Two microswitches on each rate table must be set to their switching point at assembly, by sliding 1 mm either way toward a cam; each needs a small carrier, 120 a year in all. From the middle between the switch's two M2 screw holes, which lie 9.5 mm apart along x, the fixed M3 threads in the mount below are at x = 14.5, y = -4.5 and +3.5 mm, and y is the setting direction. The switch is 19.8 mm long and 6.4 mm thick and is held by M2 x 10 screws. The cam reaches from the mount's face to 17 mm above it. The two switches are mirror images in place. The M3 washers are 7 mm across, and the roller brings only a few newtons.

Both M3 screws lie in line with the setting direction, so a single slot, 3.4 mm wide and 13.4 long, serves both. It gives the 1 mm either way and keeps the switch from turning while it is set.

The plate is laser-cut from 4 mm 5052. The M2 x 10 screws reach 3.6 mm into it past the 6.4 mm switch, which is nine turns of thread, and don't touch the mount below. The switch then sits between 4 and 10.4 mm up, well inside the cam's 17 mm.

Since the threads go right through and both faces are flat, the same plate turned over serves the mirrored switch, so there is one part to cut and stock. At 29 x 19 mm it supports the whole case. The slot lies far enough out for the washers to pass the case with 1 mm to spare.

The model, in CadQuery:

```python
"""Switch plate."""

import cadquery as cq

CLEAR = {2: 2.4, 3: 3.4, 4: 4.5, 5: 5.5, 6: 6.6}  # ISO 273 medium
SWITCH_HOLES = [(-4.75, 0), (4.75, 0)]
SLIDE, SLIDE_AT, SLIDE_T, SLIDE_SCREWS, SLIDE_SET = (29, 19), (4.5, -0.5), 4, [(14.5, -4.5), (14.5, 3.5)], 1  # each switch is slid to its switching point, 1 mm either way

(x, low), (_, high) = SLIDE_SCREWS
middle = (low + high) / 2
slot_length = 2 * (high + SLIDE_SET - middle) + CLEAR[3]

plate = (
    cq.Workplane("XY")
    .center(*SLIDE_AT)
    .rect(*SLIDE)
    .extrude(SLIDE_T)
    .edges("|Z")
    .fillet(2)
    .faces(">Z")
    .workplane(origin=(0, 0, 0))
    .pushPoints([(x, middle)])
    .slot2D(slot_length, CLEAR[3], 90)
    .cutThruAll()
    .faces(">Z")
    .workplane(origin=(0, 0, 0))
    .pushPoints(SWITCH_HOLES)
    .hole(2)
)

result = plate
```
